We need the driven gear of a robot wrist's bend axis. Its pinion has 31 teeth of module 1.5 and a face of 18 mm, and stands 66 mm away between centres. With the gear's rear face as datum, the pinion covers 8 to 26 mm. The gear is fast on a hollow shaft of 25 mm that begins at 12 mm, with a key 6 mm wide and 12 mm long. A second shaft runs through the first, and its rear bearing, 12 × 32 × 10, must be held by this gear from the datum inward. That bearing must be free to move 2 mm lengthwise as the forearm warms. Peak torque is 19 N m at 2,250 rpm, in grease, reversing all the time. 150 a year.

The centre distance fixes the teeth: 2 × 66 / 1.5 − 31 = 57. At peak the tooth force is 19 / 0.04275 = 444 N. Over an 18 mm face that bends the tooth root with about 40 MPa. Constant reversing makes wear the real concern, so the gear is 16MnCr5, hobbed, case-hardened and ground.

The blank is 26 mm wide, because it also houses the bearing. A pocket of 32.02 mm runs 12 mm in: 10 for the bearing and 2 for its float. Its 0.02 mm of play lets the outer ring slide.

The remaining 14 mm is bored 0.03 mm under 25 and pressed on the shaft, so reversing can't work it loose. A broached keyway backs up the press fit. The key would see 1,520 N on 12 × 1.8 mm, or 70 MPa. The keyway stays inside the pocket's diameter and doesn't cut the bearing's seat.

CAD program (CadQuery, mm):

```python
"""Bend gear."""

import math
import cadquery as cq

PRESS = 0.03
SLIP = 0.02


def polar(radius, degrees):
    return radius * math.cos(math.radians(degrees)), radius * math.sin(math.radians(degrees))


KEYS = {25: (6, 1.8, 2.2)}
KEY_ROOM = 0.3


def half_tooth(module, teeth, radius, backlash):
    """Half the angle, in radians, that a 20 degree involute tooth spans at this radius."""
    pitch, pressure = module * teeth / 2, math.radians(20)
    there = math.acos(min(1, pitch * math.cos(pressure) / radius))
    return (math.pi * module / 2 - backlash) / (2 * pitch) + math.tan(pressure) - pressure - math.tan(there) + there


BEARINGS = {6201: (12, 32, 10)}
WRIST_MODULE = 1.5
FLOAT = 2
BEND_POCKET = BEARINGS[6201][2] + FLOAT

teeth = 57
length = 26
shaft = 25  # the keyed shaft that it sits on
thinned = 0.06  # each tooth, in modules
lead = 0.5

m, pitch = WRIST_MODULE, WRIST_MODULE * teeth / 2
radii = (pitch - m, pitch, pitch + m)
spans = [math.degrees(half_tooth(m, teeth, r, thinned * m)) for r in radii]

# a tooth on +X
rim = cq.Workplane("XY").moveTo(*polar(radii[0], -spans[0]))
for k in range(teeth):
    middle = 360 * k / teeth
    rise, fall = ([polar(r, middle + side * a) for r, a in zip(radii, spans)] for side in (-1, 1))
    root = polar(pitch - 1.25 * m, middle + 180 / teeth)
    rim = (
        rim.threePointArc(rise[1], rise[2])
        .lineTo(*fall[2])
        .threePointArc(fall[1], fall[0])
        .threePointArc(root, polar(radii[0], middle + 360 / teeth - spans[0]))
    )
body = rim.close().extrude(length)

# bearing pocket and shaft bore, with a lead-in on each open corner
pocket_r = (BEARINGS[6201][1] + SLIP) / 2
bore_r = (shaft - PRESS) / 2
bore = (
    cq.Workplane("XZ")
    .polyline([
        (0, 0),
        (pocket_r + lead, 0),
        (pocket_r, lead),
        (pocket_r, BEND_POCKET),
        (bore_r + lead, BEND_POCKET),
        (bore_r, BEND_POCKET + lead),
        (bore_r, length - lead),
        (bore_r + lead, length),
        (0, length),
    ])
    .close()
    .revolve(360, (0, 0, 0), (0, 1, 0))
)

width, over, _ = KEYS[shaft]
keyway = cq.Workplane("XY").box(shaft / 2 + over + KEY_ROOM, width, length, centered=(False, True, False))

result = body.cut(bore).cut(keyway)
```
